Under the outer end of each quadcopter arm, a plate takes the motor mount's clamping screws and ties two side plates together.
- Datum: the motor's axis, x pointing outboard along the arm.
- Arm above: 23 wide, 2 mm phenolic walls, ends at x = +26.
- M3 screw from above at x = -37; its nut belongs on this plate.
- M3 button-head screw from below at x = +20. A hard landing loads it with 210 N.
- A hand key must pass at x = 0 to a screw with a 5.7 mm head, which also comes out this way.
- Side plates, 2 thick, stand against the arm's sides. Each has a slot for a tab 15 long and 3 thick at x = +6.
- 1,200 a year, dry outdoor use.

Pressed straight on the arm, screw heads would load a 2 mm wall. A 3 mm strip of phenolic laminate takes them instead: 210 N under the button head is about 12 MPa.

It is routed from sheet, 23 wide like the arm, and runs from x = -41.5 to the arm's end at +26, so it covers both screws. One tab on each side, 15 long, reaches through the full 2 mm of the side plate. Tab corners are rounded to lead in, and the roots are relieved so that the side plates sit flat on the edge.

The three holes differ by job:
- 4.2 at x = -37, for a knurled nut pressed in from below, where the screw pulls it tighter.
- 6.5 at x = 0, which passes the 5.7 head and its key.
- 3.2 at x = +20, plain clearance.

CAD program (CadQuery, mm):

```python
"""Tie plate."""

import cadquery as cq

M3_HOLE = 3.2
PRESS_NUT_HOLE = 4.2
TAB_CORNER = 0.8
RELIEF_R, RELIEF_IN = 1.0, 0.6  # corner reliefs of tabs and slots
MOTOR_R = 325
TUBE = 23
TUBE_TIP = 351
INNER_BOLT = MOTOR_R - 37
OUTER_BOLT = MOTOR_R + 20  # under the motor, so that it stands between two clamps
ACCESS_D = 6.5  # passes the hand key and the 5.7 head of the screw above
SIDE_T = 2
TIE_T = 3
TIE_TAB, TIE_TAB_L = 6, 15
MOUNT_FROM = -41.5
TIE_TO = TUBE_TIP - MOTOR_R


def tab_roots(tabs, length, edge):
    """Centres of the reliefs beside tabs that stand on both long edges of a plate."""
    return [(x + end * (length / 2 + RELIEF_IN), side * (edge + RELIEF_IN)) for x in tabs for end in (1, -1) for side in (1, -1)]


tabs = (
    cq.Workplane("XY", origin=(TIE_TAB, 0, 0))
    .rect(TIE_TAB_L, TUBE + 2 * SIDE_T)
    .extrude(TIE_T)
    .edges("|Z")
    .fillet(TAB_CORNER)
)
reliefs = (
    cq.Workplane("XY")
    .pushPoints(tab_roots([TIE_TAB], TIE_TAB_L, TUBE / 2))
    .circle(RELIEF_R)
    .extrude(TIE_T)
)
plate = (
    cq.Workplane("XY", origin=(MOUNT_FROM, 0, 0))
    .box(TIE_TO - MOUNT_FROM, TUBE, TIE_T, centered=(False, True, False))
    .edges("|Z")
    .fillet(1)
    .union(tabs)
    .cut(reliefs)
)
for r, d in ((INNER_BOLT, PRESS_NUT_HOLE), (MOTOR_R, ACCESS_D), (OUTER_BOLT, M3_HOLE)):
    plate = plate.faces(">Z").workplane(origin=(r - MOTOR_R, 0, TIE_T)).hole(d)

result = plate
```
